Two of these decks, 20 mm apart, form the hub of a four-arm drone flown outdoors in dry weather; 800 are needed a year. Measured from the hub's centre, M3 screws pass at (±38, ±38), (±22.5, ±22.5), (±45, 0), (±17.5, ±58) and (±14, ±68) mm, and each diagonal holds two hinge cheeks 2 mm thick, centred 9.1 mm to either side, with 8.5 mm tabs centred 49 mm out and a full-height part that starts at 60.5 mm, while the folded arm hangs from 64 mm outwards. Each arm lifts with 15 N at 290 mm from the centre, a 15.5 x 8.1 mm plug must pass up beside the central electronics, and supply leads are tied down near (±6.6, ±50) mm. At (±38, ±38) mm a sleeve 0.15 mm shorter than the gap stands between the decks, so that each screw there first draws both decks onto the cheeks with about 700 N. The legs are screwed under the lower deck at its eight outermost holes, and one foot, at 119 mm along X and 137 mm along Y, may land with 74 N.

The lift gives 15 x (290 - 49) = 3,600 N mm per arm, which two decks 22 mm apart between mid-planes carry as 164 N each. I use 2 mm 7075-T6 sheet, laser-cut, because the part is all outline, slots and holes.

Four windows leave a 12 mm spoke on each diagonal, running straight from the hinge to a central ring of 52 mm outside and 40 mm bore. At its M3 hole the spoke keeps 8.8 x 2 mm, so the direct pull is only 9 MPa. Bending round the slots is higher; I estimate 120 MPa. The corner screws add more: each bends a deck by 0.075 mm over the 16.2 mm between its cheeks, which gives 6 x 71,000 x 2 x 0.075 / 16.2² = 240 MPa. Together that is 360 MPa against a yield of 500.

The windows pass the plug. Cheek slots have 0.2 mm of play, and the outer ones are open at the edge so that the cheek can rise past the deck. I put no spare holes beside the inner slots: 3 mm holes 52.3 mm out and 10.4 mm across would break 1.3 mm into them, and the fitted cheeks would block them for any screw. The ears stop at 63.5 mm, clear of the hanging arm. Two opposite tabs, 43 mm wide, reach 71.5 mm out to cover the outer screws, and 8 x 2.2 mm slots in them take the cable ties. A landing on one foot twists the lower tab with 74 x 119 = 8,800 N mm and bends its root with 74 x (137 - 50) = 6,400 N mm. Even without help from the upper deck, the 38.6 mm left beside two slots would see 3 x 8,800 / (38.6 x 2²) = 171 MPa of shear and 6 x 6,400 / (38.6 x 2²) = 249 MPa of bending. Together that is √(249² + 3 x 171²) = 387 MPa against a yield of 500.

CAD program (build123d, mm):

```python
"""Hub plate. Upper and lower plate of the hub."""

from math import sqrt
from build123d import *

SHEET = 2
TAB_PLAY = 0.2
M3_CLEAR = 3.2
HUB_HALF = 50
TAB_HALF, TAB_END = 21.5, 71.5
EAR_END, EAR_HALF = 63.5, 14.3  # along and across a diagonal
NOTCH_END, NOTCH_HALF = 61, 3
RING_BORE, RING_OUTSIDE = 40, 52
WINDOW_EDGE, WINDOW_CORNER, SPOKE_HALF = 40, 37.5, 6
BOARD_PITCH = 45
CORNER_POST = 38
SIDE_POST, SIDE_HOLE = 45, 14
TAB_POSTS = [(17.5, 58), (14, 68)]
SPOKE_HOLE, SPOKE_HOLE_D = 30, 4.5
SPARE_D = 3
TAB_SLOT_X, TAB_SLOT_YS, TAB_SLOT = 6.6, (51, 65.5), (8, 2.2)
TIE_SLOT_AT, TIE_SLOT = (14, 43), (4.6, 2.4, 0.8)
STEP_RELIEF = 1.4  # round hole at the end of each open slot
DIAGONALS = (45, 135, 225, 315)
ARM = 16
CHEEK_GAP = ARM + 0.2
CHEEK_STEP = 60.5
CHEEK_TAB_AT, CHEEK_TAB = 49, 8.5
QUADRANTS = [(1, 1), (-1, 1), (-1, -1), (1, -1)]


def four(x, y):
    return [(sx * x, sy * y) for sx, sy in QUADRANTS]


def on_diagonal(along, across):
    return (along - across) / sqrt(2), (along + across) / sqrt(2)


def outline(corners):
    """A polygon from corners (x, y) or (x, y, fillet radius)."""
    with BuildSketch(mode=Mode.PRIVATE) as sketch:
        with BuildLine():
            Polyline(*[c[:2] for c in corners], close=True)
        make_face()
        for x, y, radius in (c for c in corners if len(c) == 3):
            fillet(sketch.vertices().sort_by_distance((x, y, 0))[0], radius)
    return sketch.sketch


CORNER_POSTS = four(CORNER_POST, CORNER_POST)
HUB_POSTS = [(SIDE_POST, 0), (-SIDE_POST, 0)] + [p for at in TAB_POSTS for p in four(*at)]
BOARD_POSTS = four(BOARD_PITCH / 2, BOARD_PITCH / 2)
CHEEK_Y = (CHEEK_GAP + SHEET) / 2

ear_root = HUB_HALF - EAR_HALF * sqrt(2)
ear = [(EAR_END, -EAR_HALF, 4), (EAR_END, -NOTCH_HALF - 1.5, 1.5), (NOTCH_END, -NOTCH_HALF, 1.5)]
ear += [(along, -across, radius) for along, across, radius in ear[::-1]]
quarter = [(HUB_HALF, ear_root, 4), *[(*on_diagonal(along, across), radius) for along, across, radius in ear],
           (ear_root, HUB_HALF, 4), (TAB_HALF, HUB_HALF, 5), (TAB_HALF, TAB_END, 4)]
edge = [(sx * x, sy * y, radius) for sx, sy in QUADRANTS for x, y, radius in quarter[::sx * sy]]
wide, far = on_diagonal(WINDOW_CORNER, SPOKE_HALF), WINDOW_CORNER * sqrt(2) - WINDOW_EDGE
with BuildSketch() as window:
    add(outline([(0, SPOKE_HALF * sqrt(2)), (*wide, 3.5), (far, WINDOW_EDGE, 5), (-far, WINDOW_EDGE, 5), (-wide[0], wide[1], 3.5)]))
    Circle(RING_OUTSIDE / 2, mode=Mode.SUBTRACT)
    fillet(window.vertices().group_by(Axis.Y)[0], 1)
with BuildPart() as plate:
    with BuildSketch():
        add(outline(edge))
        Circle(RING_BORE / 2, mode=Mode.SUBTRACT)
        with PolarLocations(0, 4):
            add(window.sketch, mode=Mode.SUBTRACT)
        with PolarLocations(0, 4, DIAGONALS[0]):
            with Locations((CHEEK_TAB_AT, CHEEK_Y), (CHEEK_TAB_AT, -CHEEK_Y)):
                Rectangle(CHEEK_TAB + TAB_PLAY, SHEET + TAB_PLAY, mode=Mode.SUBTRACT)
            with Locations((CHEEK_STEP - TAB_PLAY, CHEEK_Y), (CHEEK_STEP - TAB_PLAY, -CHEEK_Y)):
                Rectangle(EAR_END, SHEET + TAB_PLAY, align=(Align.MIN, Align.CENTER), mode=Mode.SUBTRACT)
                Circle(STEP_RELIEF / 2, mode=Mode.SUBTRACT)
        with Locations([p for y in TAB_SLOT_YS for p in four(TAB_SLOT_X, y)]):
            SlotOverall(*TAB_SLOT, rotation=90, mode=Mode.SUBTRACT)
        with Locations(four(*TIE_SLOT_AT)):
            RectangleRounded(*TIE_SLOT, mode=Mode.SUBTRACT)
    extrude(amount=SHEET)
    with Locations(CORNER_POSTS + HUB_POSTS + BOARD_POSTS):
        Hole(M3_CLEAR / 2)
    with Locations(four(SIDE_POST, SIDE_HOLE)):
        Hole(SPARE_D / 2)
    with Locations(four(SPOKE_HOLE, SPOKE_HOLE)):
        Hole(SPOKE_HOLE_D / 2)

result = plate.part
```
